Four lamps show which way a small drone points, and each needs a lens that also holds its LED: 400,000 a year. The lens sits in a wall 1 to 1.15 mm thick, in a notch 9.2 mm wide and 5.5 mm high that the next shell closes. Taking the lamp's axis and the wall's inner face as datum, ribs stand about 1.4 mm behind that face, from 3 to 5.5 mm each side of the axis. The LED is 3 mm in diameter and comes from behind; its body reaches 4.2 mm beyond a 3.8 mm collar. The lens must not fall out either way when the craft is knocked.

The lens must pass light and stay put without a fastener of its own. Clear polycarbonate does both and survives knocks, and injection moulding gives the finished shape.

The front is a 9.0 x 5.4 mm block, 1.3 mm thick, that fills the notch with 0.1 mm to spare each side and comes about flush with the wall. Behind it a flange 11.4 mm wide laps the wall by 1.1 mm each side, so the lens can't come out forwards. The flange is 1.2 mm thick and fits between wall and ribs.

A round post of about 5.4 mm passes between the ribs and ends 4.1 mm behind the flange's front. Its 3.06 mm bore takes the LED up to the collar, and 1.1 mm of plastic remains in front of the tip. The LED is glued there. The front edges are rounded by 0.4 mm.

The model, in CadQuery:

```python
"""Lamp lens."""

import math
import cadquery as cq

RIB_DRAFT = 0.6
LENS_W, LENS_H, LENS_T, LENS_FLANGE, FLANGE_T, LENS_BACK = 9.0, 5.4, 1.3, 11.4, 1.2, 4.1


def turned(profile):
    """A profile of (radius, z) revolved about z."""
    return cq.Workplane("XZ").polyline(profile).close().revolve(360, (0, 0, 0), (0, 1, 0))


def make_lamp_lens():
    """z is the lamp's axis."""
    flange = cq.Workplane("XY", origin=(0, 0, -FLANGE_T)).box(LENS_FLANGE, LENS_H, FLANGE_T, centered=(True, True, False))
    window = cq.Workplane("XY").box(LENS_W, LENS_H, LENS_T, centered=(True, True, False))
    lens = flange.union(window).faces(">Z").edges().fillet(0.4)

    radius = (LENS_H - 0.02) / 2
    back_radius = radius - (LENS_BACK - FLANGE_T) * math.tan(math.radians(RIB_DRAFT))
    lens = lens.union(turned([(0, -LENS_BACK), (back_radius, -LENS_BACK), (radius, -FLANGE_T), (0, -FLANGE_T)]))
    return lens.cut(turned([(0, -LENS_BACK), (1.53, -LENS_BACK), (1.53, -0.5), (0.9, 0.2), (0, 0.2)]))  # 3 mm LED


result = make_lamp_lens()
```
